Design the small pulley that drives a mower's alternator by a cogged XPZ belt. The driving pulley is 110 mm across and turns at 2,800 rpm; the alternator should run between 4,500 and 5,100 rpm and takes 5 N m at full charge. Its shaft is 15 mm in diameter over a length of 23 mm from a 20 mm shoulder, with a key 5 × 5 × 18 mm that rises 2 mm above it, and ends in an M12 thread with a flange nut. The belt's middle lies 12 mm from the shoulder. The drive runs under the deck in a closed pan, which leaves 40 mm of radius round the shaft's axis, warm and somewhat damp. 800 a year are wanted.

Speed sets the diameter. The belt's datum line runs 2 mm inside each rim, so a pulley 64 mm across gives 2,800 × 106 / 60 = 4,950 rpm. At that size an SPZ groove needs 34 degrees; it is 9.7 mm wide at the top and 11 mm deep, and sits in the middle of the width.

The body is 24 mm wide. That puts the groove 12 mm from the shoulder and lets the pulley stand 1 mm past the shaft's 23 mm seat, so the nut clamps the pulley and not the shaft's step.

I turn it from C45 bar and broach the 5 mm keyway. The torque puts 5 / 0.0075 = 667 N on the key, which bears on 2 × 13 mm: 26 MPa. Between keyway and groove 11 mm of steel remain. At 800 a year a casting would still need all the same cuts, so bar is cheaper. Bore and rims have 0.6 mm chamfers, and zinc plating protects it from damp.

CAD program (CadQuery, mm):

```python
"""Alternator pulley, its axis on z; z = 0 is the middle of the groove, 12 mm from the shaft's shoulder."""

import cadquery as cq

PULLEY_HALF = 12
ALTERNATOR_PULLEY_R = 32
ALTERNATOR_SHAFT = 15


def turn_about_z(half_section):
    """Revolves corners (r, z) about z."""
    return cq.Workplane("XZ").polyline(half_section).close().revolve(360, (0, 0), (0, 1))


BORE_CHAMFER = 0.6


def keyed_bore(d, z0, z1, width, to):
    """A chamfered bore with its keyway toward +x."""
    r, c = d / 2, BORE_CHAMFER
    bore = turn_about_z([(0, z0), (r + c, z0), (r, z0 + c), (r, z1 - c), (r + c, z1), (0, z1)])
    keyway = cq.Workplane("XY", origin=(0, 0, z0)).box(to, width, z1 - z0, centered=(False, True, False))
    return bore.union(keyway)


ALTERNATOR_GROOVE = (9.7, 3)
GROOVE_DEEP = 11
ALTERNATOR_KEY, ALTERNATOR_KEYWAY_TO = 5, 9.8


def pulley(radius, top, foot):
    h, c = PULLEY_HALF, 0.6
    return turn_about_z([(0, -h), (radius - c, -h), (radius, c - h), (radius, -top / 2), (radius - GROOVE_DEEP, -foot / 2), (radius - GROOVE_DEEP, foot / 2),
                         (radius, top / 2), (radius, h - c), (radius - c, h), (0, h)])


result = pulley(ALTERNATOR_PULLEY_R, *ALTERNATOR_GROOVE).cut(
    keyed_bore(ALTERNATOR_SHAFT, -PULLEY_HALF, PULLEY_HALF, ALTERNATOR_KEY, ALTERNATOR_KEYWAY_TO)
)
```
